The innermost frame of a self-aligning probe head. It swings in a ring and lets the probe slide. Datum: the swing's centre; z toward the wall, y along the swing's axis.

- Ring: bore 39 mm, 9 mm thick about z 0, with notches 16 mm wide along y whose end faces are at y ±21.5. From each a fixed 3 mm pin reaches in to y ±17. The part swings at least ±15° on them.
- Probe sleeve: 16 mm barrel, with a 22 mm collar from z −1 to 6. It goes in from behind, stops with the collar at z 6, and slides back 5.5 mm.
- An M2 set screw in the sleeve at z 10.5, on the −y side, clamps the probe and must be reached from outside.
- Front: a glued-on ring, 37 mm outside and 21 mm inside, seats at z 13.5.
- Back: a cover closes it at z −7, held by two 2.2 mm thread-forming screws, one on each side of the z axis and 13.5 mm from it, on a line at 55° from x toward y.
- Load: 17 N along z; walls at 60 °C.
- 25 a year, light.

A stepped bore, cross trunnions and a hollow front in one light part suit powder printing in PA12. Only the two pin holes need accuracy, so they are reamed in a jig to 3.1 mm, for the pins to run in. They are drawn and printed at 2.7 mm, which leaves the reamer 0.2 mm a side: printed at the finished size, a hole that came out full or over would leave it nothing to cut.

The body is 35 mm across, which lets it swing 16° before it meets the ring's bore. Trunnions 11 mm thick reach to y ±21.2, 0.3 mm short of the notches' ends, and keep the holder centred between them.

Inside, a 16.5 mm bore guides the sleeve, and a 22.5 mm bore from behind ends at z 6 as its front stop. Both leave 0.25 mm a side for a printed surface.

A 1 mm spigot centres the front ring. Beneath that ring a groove 5 mm wide and 5.5 mm deep takes out weight, and leaves a 2 mm floor over the collar's bore. A 2.4 mm hole lets the key through to the set screw, and two 1.7 mm pilots in the back take the cover's screws. The key's hole crosses the groove, where a loose screw 2.5 mm long would be lost under the glued ring. So the screw is put in the sleeve before the sleeve goes in, and is then only slackened, never taken out through the hole.

CAD program (build123d, mm):

```python
"""Holder."""

import math
from build123d import *

SMALL_PILOT = 1.7
PRINT_PLAY = 0.25  # a side, where a piece slides in a printed one
BOND, LEAD_IN = 0.1, 0.6  # glue line; chamfer at a printed socket's mouth
LOBE_NOTCH = (16, 21.5)
DOWEL_D = 3
HOLDER_R, HOLDER_Z, TRUNNION_D = 17.5, (-7, 13.5), 11
HOLDER_GROOVE = (10.5, 15.5, 5.5)  # radii and depth, under the face ring
FACE_BORE_R = 10.5
PROBE_D = 10.5
PROBE_SLEEVE_D = 16
PROBE_COLLAR_D = 22
PROBE_COLLAR_Z = (-1, 6)
PROBE_SET_Z = 10.5
KEY_HOLE_D = 2.4
BACK_BOLT_R = 13.5
BACK_BOLT_ANGLE = 55
UP = (Align.CENTER, Align.CENTER, Align.MIN)
DOWN = (Align.CENTER, Align.CENTER, Align.MAX)
SIDES = (1, -1)


def polar(length, angle, start=(0, 0)):
    return start[0] + length * math.cos(math.radians(angle)), start[1] + length * math.sin(math.radians(angle))


def radial(angle, r, z, outward=True):
    """A place at that angle and radius about z, and at that height, its Z along the radius."""
    return Rot(0, 0, angle) * Pos(r, 0, z) * Rot(0, 90 if outward else -90, 0)


DOWEL_PILOT = DOWEL_D - 0.3  # as printed; reamed to 3.1 afterwards, for the pins to run in
TRUNNION_Y = LOBE_NOTCH[1] - 0.3
TRUNNION_DEEP = 7
BACK_BOLTS = [polar(s * BACK_BOLT_R, BACK_BOLT_ANGLE) for s in SIDES]
PROBE_SET = radial(-90, PROBE_D / 2, PROBE_SET_Z)

with BuildPart() as holder:
    with Locations((0, 0, HOLDER_Z[0])):
        Cylinder(HOLDER_R, HOLDER_Z[1] - HOLDER_Z[0], align=UP)
    fillet(holder.edges().group_by(Axis.Z)[0], 2)
    with Locations((0, 0, HOLDER_Z[1])):  # centres the face ring
        Cylinder(FACE_BORE_R - BOND, 1, align=UP)
    with BuildSketch(Plane.XY.offset(HOLDER_Z[1])):
        Circle(HOLDER_GROOVE[1])
        Circle(HOLDER_GROOVE[0], mode=Mode.SUBTRACT)
    extrude(amount=-HOLDER_GROOVE[2], mode=Mode.SUBTRACT)
    Cylinder(TRUNNION_D / 2, 2 * TRUNNION_Y, rotation=(90, 0, 0))
    with Locations(*[Pos(0, s * TRUNNION_Y) * Rot(s * 90, 0, 0) for s in SIDES]):
        Cylinder(DOWEL_PILOT / 2, TRUNNION_DEEP, align=UP, mode=Mode.SUBTRACT)
    Cylinder(PROBE_SLEEVE_D / 2 + PRINT_PLAY, 40, mode=Mode.SUBTRACT)
    with Locations((0, 0, PROBE_COLLAR_Z[1])):
        Cylinder(PROBE_COLLAR_D / 2 + PRINT_PLAY, 20, align=DOWN, mode=Mode.SUBTRACT)
    with Locations((0, 0, HOLDER_Z[0])):
        Cone(PROBE_COLLAR_D / 2 + LEAD_IN, PROBE_COLLAR_D / 2, LEAD_IN, align=UP, mode=Mode.SUBTRACT)
    with Locations(PROBE_SET):
        Cylinder(KEY_HOLE_D / 2, HOLDER_R, align=UP, mode=Mode.SUBTRACT)
    with Locations(*[(*at, HOLDER_Z[0]) for at in BACK_BOLTS]):
        Cylinder(SMALL_PILOT / 2, 7, align=UP, mode=Mode.SUBTRACT)

result = holder.part
```
